15,000 a year: a partition between neighbouring sample plates in a freezer drawer. Each plate is 127.76 mm wide across the drawer, 85.48 mm deep, up to 45 mm high and 0.3 kg, and should have 3 to 5 mm of play along the drawer. Partitions repeat every 90 mm.

The part stands on the drawer's flat floor, 0.6 mm stainless sheet, which is the height datum. Side lips rise 14.4 mm, with inner faces 131.6 mm apart. The frame's sheet passes 49.6 mm above the floor. Plates slide against the partition when the drawer is pushed home, with a force of about their own weight. Gloved hands reach in from above. Melt water must get past at the sides. Cold service at -86 °C, detergent, ethanol, and an autoclave at 121 °C.

An L of 0.6 mm stainless steel 304 is enough, since a plate pushes with only 3 N. At mid-height that is 3 x 22.5 = 68 N·mm on 128.5 x 0.6²/6 = 7.7 mm³, or 9 MPa.

At this volume a progressive die suits it: coil as wide as the blank is piloted, notched, bent and cut off. The bend has a 1 mm inside radius and is overbent against springback. The piece is too limp to tumble, so its burr is brushed off.

The upright is 45 mm high, as tall as the plate, and passes 4.6 mm under the frame. With 0.6 mm taken from the 90 mm pitch, a plate has 89.4 mm, or 3.9 mm of play. A width of 128.5 mm leaves about 1.5 mm at each lip for water and for placing. The 14 mm foot is spot welded to the floor. The corners are rounded to 2 mm for gloves.

The part in FreeCAD (millimetres):

```python
"""Divider. x = 0 is its rear face; the foot points to the front."""

import math

import FreeCAD as App
import Part
from FreeCAD import Vector

SHEET = 0.6
CORNER_R = 2
DIVIDER_W, DIVIDER_FOOT, DIVIDER_R = 128.5, 14, 1
DIVIDER_H = 45

y = -DIVIDER_W / 2
outer_r = DIVIDER_R + SHEET


def bend_point(radius, angle):
    """Point on the bend, with the angle in degrees from +x towards +z."""
    a = math.radians(angle)
    return Vector(-outer_r + radius * math.cos(a), y, outer_r + radius * math.sin(a))


# Section of the bent sheet
outer = [bend_point(outer_r, a) for a in (-90, -45, 0)]
inner = [bend_point(DIVIDER_R, a) for a in (0, -45, -90)]
toe_bottom = Vector(-DIVIDER_FOOT, y, 0)
toe_top = Vector(-DIVIDER_FOOT, y, SHEET)
top_rear = Vector(0, y, DIVIDER_H)
top_front = Vector(-SHEET, y, DIVIDER_H)

section = Part.Wire([
    Part.LineSegment(toe_bottom, outer[0]).toShape(),
    Part.Arc(*outer).toShape(),
    Part.LineSegment(outer[2], top_rear).toShape(),
    Part.LineSegment(top_rear, top_front).toShape(),
    Part.LineSegment(top_front, inner[0]).toShape(),
    Part.Arc(*inner).toShape(),
    Part.LineSegment(inner[2], toe_top).toShape(),
    Part.LineSegment(toe_top, toe_bottom).toShape(),
])
divider = Part.Face(section).extrude(Vector(0, DIVIDER_W, 0))

# The short edges across the sheet, at the top and at the toe
short = [e for e in divider.Edges if abs(e.Length - SHEET) < 1e-4]
top = [e for e in short if abs(e.CenterOfMass.z - DIVIDER_H) < 1e-4]
toe = [e for e in short if abs(e.CenterOfMass.x + DIVIDER_FOOT) < 1e-4]
divider = divider.makeFillet(CORNER_R, top + toe)

result = divider
Part.show(result)
```
